- Job: the coloured centre of a round badge on a toy robot's side. Children see and touch it.
- Datum: centre of the badge's recess floor.
- Recess: 20.65 mm across, 1.2 mm deep; the cap should finish flush.
- Three bars stand on the recess floor, each 2.1 × 10.7 mm and 0.9 mm high, set tangentially at radius 6.1 mm and 120° apart. Buzzer holes in them must stay open.
- A bore runs 8.5 mm down from the datum, with three lands on a 3.43 mm circle.
- Pushed in by hand once; no glue, no paint, and no gate mark on the face.
- Quantity: 40,000 a year.

The face has to be clean and coloured without paint, so the cap is moulded in pigmented ABS.

The disc is 20.5 mm across and 1.2 mm thick, which fills the recess with under 0.1 mm of gap round the edge. Three slots of 2.4 × 11 mm clear the bars by 0.15 mm a side and leave the sound holes open.

A 3.5 mm peg holds it, pressed into lands 0.07 mm smaller. It is 5 mm long in an 8.5 mm bore, so 3.5 mm stays free beyond its tip. That is where the gate goes: a three-plate mould feeds the peg's end, and the mark is never seen or in the way.

A 1.2 mm hole runs right through. It leaves the peg with a 1.15 mm wall, close to the disc's thickness, so the face doesn't sink over it.

The model, in FreeCAD:

```python
"""Ear cap."""

import FreeCAD as App
import Part
from FreeCAD import Vector

LEAD_IN = 0.3
CAP_D, CAP_T, CAP_HOLE = 20.5, 1.2, 1.2
SLOT_AT = 6.1
SLOT_L = 11
SLOT_W = 2.4
SLOT_R = 0.6
CAP_PEG_D = 3.5
CAP_PEG_L = 5

cap = Part.makeCylinder(CAP_D / 2, CAP_T)
slot = Part.makeBox(SLOT_W, SLOT_L, CAP_T, Vector(SLOT_AT - SLOT_W / 2, -SLOT_L / 2, 0))
slot = slot.makeFillet(SLOT_R, [e for e in slot.Edges if e.BoundBox.ZLength > CAP_T / 2])
for angle in (-90, 30, 150):
    cap = cap.cut(slot.rotated(Vector(0, 0, 0), Vector(0, 0, 1), angle))

# The peg is pressed into the ear, and the centre hole cores it
peg = Part.makeCylinder(CAP_PEG_D / 2, CAP_PEG_L, Vector(0, 0, -CAP_PEG_L))
peg = peg.makeChamfer(LEAD_IN, [e for e in peg.Edges if e.CenterOfMass.z < -CAP_PEG_L + 0.01])
cap = cap.fuse(peg).removeSplitter()
cap = cap.cut(Part.makeCylinder(CAP_HOLE / 2, 2 * CAP_PEG_L, Vector(0, 0, -CAP_PEG_L)))

result = cap
Part.show(result)
```
